- Holds a clamp plate down over two batteries in a robot's hull; two posts share the plate, one 8 mm behind the batteries' middle and the other 52 mm ahead of it.
- The batteries stand on a tray with 10.5 mm between them, and the posts stand in that gap, on the same tray. Its lips let the batteries slide apart until the gap is 12.5 mm.
- Below: an M4 stud rises 7 mm above the tray.
- Above: the clamp plate's underside must stop 99 mm above the tray. An M4 × 10 screw comes down through its 3 mm.
- Both batteries together weigh 7.4 kg. Allow 5 g upwards when the robot drops off a kerb.
- Dry, inside a sealed hull.
- 80 a year.

This is a spacer with a thread at each end, so it is sawn from bar and tapped. The length of 99 mm stops the plate at its set height, however hard the screw is tightened.

Hexagon bar of 10 mm across flats leaves 0.25 mm to each battery where its flats face them. Its corners measure 11.5 mm, more than the gap but less than the 12.5 mm to which it can open, so the batteries don't keep the post from turning while the top screw is driven. Its grip on the stud must do that, and again when the screw, which is set in medium thread locker, is undone for new batteries: put strong thread locker on the stud and tighten the post with a 10 mm spanner, as hard as the top screw, before the batteries go in. They fit at whatever angle it stops.

Both threads are M4 and 10 mm deep. The stud takes 7 mm of the lower one and the screw 7 mm of the upper. The shock is 7.4 × 9.81 × 5 = 363 N, and the post nearer the batteries' middle takes 363 × 52 / 60 = 315 N of it, which is little for M4 in 6061.

The model, in CadQuery:

```python
"""Battery post."""

import math
import cadquery as cq

BATTERY = (151, 98, 95)
BATTERY_PAD = (6, 4)
BATTERY_POST_AF = 10
PITCH = {2: 0.4, 2.5: 0.45, 3: 0.5, 4: 0.7, 5: 0.8, 6: 1, 8: 1.25}


def tap(body, face, m, depth):
    """A blind thread of the given depth, drilled two pitches deeper."""
    core = m - PITCH[m]
    return body.faces(face).workplane().cboreHole(core, m, depth, depth + 2 * PITCH[m])


high = BATTERY[2] + BATTERY_PAD[1]
post = cq.Workplane("XY").polygon(6, BATTERY_POST_AF / math.cos(math.pi / 6)).extrude(high)
post = tap(post, "<Z", 4, 10)
post = tap(post, ">Z", 4, 10)

result = post
```
